A guide rail runs along the top of a 200 mm square beam, 5900 long, next to a waterjet's tank, and spray must be kept off it. The bridge's truck rides on the rail and reaches over it from the side away from the tank. Measured from the beam's tank-side face and its top, the rail lies 58 to 92 in. The truck starts at 15 in, and its plate is 88.5 high. A switch on it begins 137 in, and its upper structure leaves at least 180 of height free. Near each end of the rail a fixed stop stands in line with it, and the heads of its screws reach 96 high. Against one end of the beam, the left one on one side of the tank and the right one on the other, stands a pillar, 30 to 230 in and far higher than the truck's plate.

In the tank-side face are six M6 threads at 1000 pitch, 45 below the top. Cladding begins 77 below. The cover must come off for greasing; 24 a year.

The truck comes from outside, so the cover can be held only on the tank side. That makes it an angle: a skirt on the beam's face and a roof reaching over the rail.

The roof's underside is 98 above the beam, 9.5 over the truck's plate and 2 over the screws of the stops, which never move. It reaches 125 in, 33 past the rail and still 12 short of the switch. The skirt ends 73 below the beam's top, 4 clear of the cladding.

I fold it from 2 mm DC01 with one bend and paint it. In one length of 5894 there is no joint over the rail to leak, but it needs a 6 m press brake. Over such a length the holes in beam and sheet will not agree exactly, so the six holes are slots of 6.6 x 10 along the beam, which give the screws 2 mm each way. A button head of 10.5 covers its slot while the screw is in the middle; at the end of its way 1.75 of the slot shows, but that opens only onto the beam's face.

The cover ends 3 short of the beam at each end. One as long as the beam would have no gap to the pillar, and a little excess length, or a shift in the slots, would make it jam there. When the slots have let it 2 toward the pillar, 1 is still left for excess length. Only one end meets a pillar, but with both ends short one cover fits either beam.

CAD program (CadQuery, mm):

```python
"""Rail cover.

X = 0 is the beam's tank-side face, and X points away from the tank. Y = 0 is the middle of the beam's length.
Z = 0 is the roof's top, 100 above the beam's top. COVER_Z and COVER_SCREW_Z are heights above the floor, where the beam's top is at 1370.
"""

import cadquery as cq


def row(count, pitch):
    return tuple((i - (count - 1) / 2) * pitch for i in range(count))


CLEAR = {3: 3.4, 4: 4.5, 5: 5.5, 6: 6.6, 8: 9, 10: 11, 12: 13.5}
SCREW_SLOT = 10  # for the M6 screws of long sheets; the head covers it when the screw is in its middle
FRAME_LONG = 5900
END_GAP = 3  # the cover is so much shorter than the beam at each end, to clear the pillar
SHEET = 2
COVER_Z, COVER_WIDE, COVER_SCREW_Z = (1297, 1470), 127, 1325
COVER_SCREWS = row(6, 1000)

bottom = COVER_Z[0] - COVER_Z[1]

# The section of the bent sheet, with an inner bend radius equal to its thickness
cover = (
    cq.Workplane("XZ")
    .moveTo(COVER_WIDE - SHEET, 0)
    .lineTo(SHEET, 0)
    .tangentArcPoint((-SHEET, -2 * SHEET), relative=False)
    .lineTo(-SHEET, bottom)
    .lineTo(0, bottom)
    .lineTo(0, -2 * SHEET)
    .tangentArcPoint((SHEET, -SHEET), relative=False)
    .lineTo(COVER_WIDE - SHEET, -SHEET)
    .close()
    .extrude(FRAME_LONG / 2 - END_GAP, both=True)
)

# A long row of M6 screws: each slot lies along the row, and takes up the scatter of its length.
screw_slots = (
    cq.Workplane("YZ")
    .pushPoints([(along, COVER_SCREW_Z - COVER_Z[1]) for along in COVER_SCREWS])
    .slot2D(SCREW_SLOT, CLEAR[6])
    .extrude(-SHEET)
)

result = cover.cut(screw_slots)
```
